Please design the part that forms the face of a machine's control desk. Its two side plates are 440 mm apart over their outsides and 2 mm thick. Their edge has a rear part of 85 mm, a face of 650 mm that slopes at 40°, square to the rear part, and an upright front of 90 mm. Both corners have a 20 mm radius.

Distances go up the face from its lower corner. A keypad of 345 x 270 mm has its middle at 185 mm; a screen unit of 345 x 285 mm, at 465 mm. Their bodies behind the face are up to 307 mm and 311 x 251 mm. Four M4 screws hold each panel, one at each corner, 8 mm in from the edges. They weigh 1.6 and 3.5 kg and are pressed by hand all day. Dusty workshop, powder-coated, 60 a year.

Operators touch this face all day, so it should have no seams. I bend rear, face and front from one 2 mm DC01 sheet, 436 mm wide to sit between the side plates. The bends are 90° and 50°. An 18 mm inside radius gives 20 mm outside, which matches the plates and leaves a soft edge for the wrists.

Two openings are laser-cut in the flat: 313 x 238 mm for the keypad and 313 x 253 mm for the screen unit. The latter leaves 1 mm round the body. Each panel overlaps its opening by 16 mm all round, which hides the cut edge and keeps chips out. Fine dust still creeps in under the rim, which is held only at its corners and has no seal, so a 3 mm bead of neutral silicone must go round each opening before the panel is screwed down. A 34.5 mm strip stays between the openings and stiffens the face where keys are pressed.

Two millimetres is too thin for a sound M4 thread, so eight 5.4 mm holes take self-clinching nuts.

CAD program (OpenSCAD, mm):

```openscad
// Desk.

$fn = 96;

CLINCH_HOLE = 5.4;
CONSOLE_T = 2;
DESK_W = 440;
DESK_NOSE = [-195, 1075];
DESK_APRON = 90;
DESK_L = 650;
DESK_D = 85;
DESK_SLOPE = 40;
// size, and middle along the slope
CONTROLLER = [345, 285];
KEYPAD = [345, 270];
CONTROLLER_S = 465;
KEYPAD_S = 185;
BEND_R = 18;  // inside radius

SLOPE = [cos(DESK_SLOPE), sin(DESK_SLOPE)];
DESK_NORMAL = [-SLOPE.y, SLOPE.x];
DESK_TOP = DESK_NOSE + SLOPE * DESK_L;
DESK_BACK = DESK_TOP - DESK_NORMAL * DESK_D;
DESK_LOW = DESK_NOSE.y - DESK_APRON;

function corners(w, h) = [for (u = [-w / 2, w / 2], v = [-h / 2, h / 2]) [u, v]];

function panel_screws(size) = corners(size.x - 16, size.y - 16);

function arc(c, r, a, b) =
    let (n = ceil(abs(b - a) / 360 * $fn))
    [for (i = [0:n]) let (t = a + (b - a) * i / n) c + r * [cos(t), sin(t)]];

// Centre of a bend of outside radius r at corner p, between faces that look towards angles a and b.
function bend_centre(p, r, a, b) =
    p - r / cos((b - a) / 2) * [cos((a + b) / 2), sin((a + b) / 2)];

module rectangle(w, h, r) {
    offset(r) square([w - 2 * r, h - 2 * r], center = true);
}

// Sheet bent down at the back and at the nose.
module bent_section(t, r) {
    back = DESK_SLOPE;
    face = DESK_SLOPE + 90;
    apron = 180;
    top_c = bend_centre(DESK_TOP, r + t, back, face);
    nose_c = bend_centre(DESK_NOSE, r + t, face, apron);
    polygon(concat(
        [DESK_BACK],
        arc(top_c, r + t, back, face),
        arc(nose_c, r + t, face, apron),
        [[DESK_NOSE.x, DESK_LOW], [DESK_NOSE.x + t, DESK_LOW]],
        arc(nose_c, r, apron, face),
        arc(top_c, r, face, back),
        [DESK_BACK - SLOPE * t]
    ));
}

// A place on the desk's face, s up the slope: x runs across, y up the slope, z out of the face.
module on_desk(s) {
    p = DESK_NOSE + SLOPE * s;
    translate([p.x, p.y, 0]) rotate([-90, -90, DESK_SLOPE]) children();
}

module panel_cutout(size) {
    translate([0, 0, -5])
        linear_extrude(10) rectangle(size.x - 32, size.y - 32, 4);
    for (p = panel_screws(size))
        translate([p.x, p.y, -CONSOLE_T - 1])
            cylinder(d = CLINCH_HOLE, h = CONSOLE_T + 2);
}

// x runs back, y up, z across; the origin is on the floor, and the face's lower corner lies at DESK_NOSE.
module desk() {
    difference() {
        linear_extrude(DESK_W - 2 * CONSOLE_T, center = true)
            bent_section(CONSOLE_T, BEND_R);
        on_desk(CONTROLLER_S) panel_cutout(CONTROLLER);
        on_desk(KEYPAD_S) panel_cutout(KEYPAD);
    }
}

desk();
```
